- The core of a car cooling fan's plastic wheel (PA6-GF30, seven blades), which is moulded round it. It passes the motor's torque to the plastic.
- Shaft: a 6 mm round with one flat, 2.52 mm from the axis. It ends at an 8 mm shoulder. An M5 thread begins 6.5 mm in front of the shoulder, and the full D shape is 5.7 mm long.
- An M5 nut with an 11.8 mm flange clamps the part against the shoulder.
- Torque: 1.3 N m starting or stalled.
- The wheel is balanced on this part's bore.
- Damp air, -30 to 100 °C; 200,000 a year.

Stall torque on the flat alone presses its edge with 3 x 1,300 / (1.6² x 5.7) = 270 MPa. Nylon would crush. Steel, helped by the nut's friction, can carry it.

The part is a disc 8 mm thick, so it reaches 1.5 mm past the start of the thread and the nut clamps the disc before it runs out of thread. The bore copies the shaft's D with 0.03 mm of play, which keeps the wheel true to the axis it was balanced on.

At 26 mm across, the rim sees only 1,300 / 13 = 100 N. Seven round notches of 2 mm radius share it, about 14 N each, so the plastic in them is stressed below 2 MPa.

Pressing and sintering gives D-bore and notches in one stroke at this volume. It asks for a single level and rounded notch corners, here 0.8 mm. Zinc plating protects the bare faces.

The model, in FreeCAD:

```python
"""Hub insert.

The origin is on the shaft's axis, 17 mm in front of its shoulder, and z runs toward the motor:
the nut bears on the face at z = 9, the shoulder on the one at z = 17.
"""

import math

import FreeCAD as App
import Part
from FreeCAD import Vector

BLADES = 7
INSERT_D = 26
INSERT_Z = 9
INSERT_L = 8
INSERT_NOTCH_R = 2
HUB_BORE = 6
HUB_FLAT = 2.55


def insert_body():
    """The hub insert without its bore; the plastic keys into its notches."""
    disc = Part.makeCylinder(INSERT_D / 2, INSERT_L, Vector(0, 0, INSERT_Z))
    notch = Part.makeCylinder(INSERT_NOTCH_R, INSERT_L, Vector(INSERT_D / 2, 0, INSERT_Z))
    notches = [
        notch.rotated(Vector(0, 0, 0), Vector(0, 0, 1), i * 360 / BLADES)
        for i in range(BLADES)
    ]
    body = disc.cut(notches)
    upright = [e for e in body.Edges if isinstance(e.Curve, Part.Line)]
    return body.makeFillet(0.8, upright)


def drive_seat(play):
    """The round with one flat that shaft and insert share."""
    r = (HUB_BORE - play) / 2
    flat = HUB_FLAT - play
    half = math.sqrt(r**2 - flat**2)
    start = Vector(flat, half, INSERT_Z)
    end = Vector(flat, -half, INSERT_Z)
    arc = Part.Arc(start, Vector(-r, 0, INSERT_Z), end).toShape()
    chord = Part.LineSegment(end, start).toShape()
    return Part.Face(Part.Wire([arc, chord])).extrude(Vector(0, 0, INSERT_L))


result = insert_body().cut(drive_seat(0))
Part.show(result)
```
